On a powered therapy glove, an air actuator lies along the back of each digit. This piece lies between the actuator's front end and the fingertip. Distances run back from the actuator's tip, along its middle line.

- On top: the actuator's front foot, 15 mm wide with 2 mm corners, from 1.1 to 16.5 mm, stitched down along its edges. A second foot, 15 mm wide, from 26.6 to at least 31.9 mm. On the little finger both lie 4.5 mm to one side.
- Behind: the next cloth, 24 mm wide and 1.5 mm thick, meets it edge to edge at 29.25 mm, under the second foot.
- Underneath: a knit pocket for an 18 mm finger, sewn round the tip as far back as 15 mm, and a knit loop from 25 mm on, sewn at the sides.
- Pull along the digit: 20 N, without stretching. It must bend with the finger and be soft on skin.
- Width: up to 27 mm, to clear the next finger.
- 200,000 a year.

The cloth is a tension member and also touches the skin. Neoprene with a woven face does both: the face keeps its length, and the foam is soft. At 1.5 mm it matches the next cloth, so the two can be zigzagged edge to edge without a step. The foam carries next to nothing, so the face takes the pull: 20 N over 24 mm is 0.83 N per mm of width, where even a light woven nylon or polyester bears about 10.

A width of 24 mm continues the next panel, and leaves 4.5 mm beside each edge of the feet for sewing on the pocket and loop. The front runs 1.5 mm past the actuator's tip, which leaves 2.6 mm of cloth ahead of the foot, and has 4 mm corners. Corners of 10 mm would follow a fingertip more closely, but the little finger rules them out: there one edge of the feet is flush with the cloth's edge, and a front corner of the foot would overhang the cloth by about 1.7 mm, so the stitches at that corner would miss it. With 4 mm, on all digits alike, the cloth lies under the whole foot. The pocket's designer is asked to change its front corners from 10 mm to 4 mm too; otherwise its edge would lie 2.5 mm inside the cloth's at each corner. On the flush side there is no room beside the feet, so the pocket and loop are sewn on through the feet's edge, where one row of stitches holds foot, cloth and knit. The rear edge is cut square at 29.25 mm.

The outline is the same for a right and a left hand, so one steel-rule die cuts them all.

The model, in FreeCAD:

```python
"""Stall tip."""

import FreeCAD as App
import Part
from FreeCAD import Vector

CLOTH = 1.5
STALL_W = 24
STALL_R = 4  # above 4.6, a corner of the little finger's front foot would overhang the cloth
TIP_OVER = 1.5
FOLD_PITCH = 2.7
BAND_L = 7.5
CAP_L = 12
JOINT_FOLDS = 5

# A stall meets its root panel under the band where the knuckle's bellows begins.
bellows_start = CAP_L + JOINT_FOLDS * FOLD_PITCH + BAND_L
end = bellows_start - BAND_L / 2
thickness = CLOTH

piece = Part.makeBox(STALL_W, TIP_OVER + end, thickness, Vector(-STALL_W / 2, -end, 0))
corners = [e for e in piece.Edges
           if e.BoundBox.ZLength > thickness / 2 and e.CenterOfMass.y > 0]
piece = piece.makeFillet(STALL_R, corners)

result = piece
Part.show(result)
```
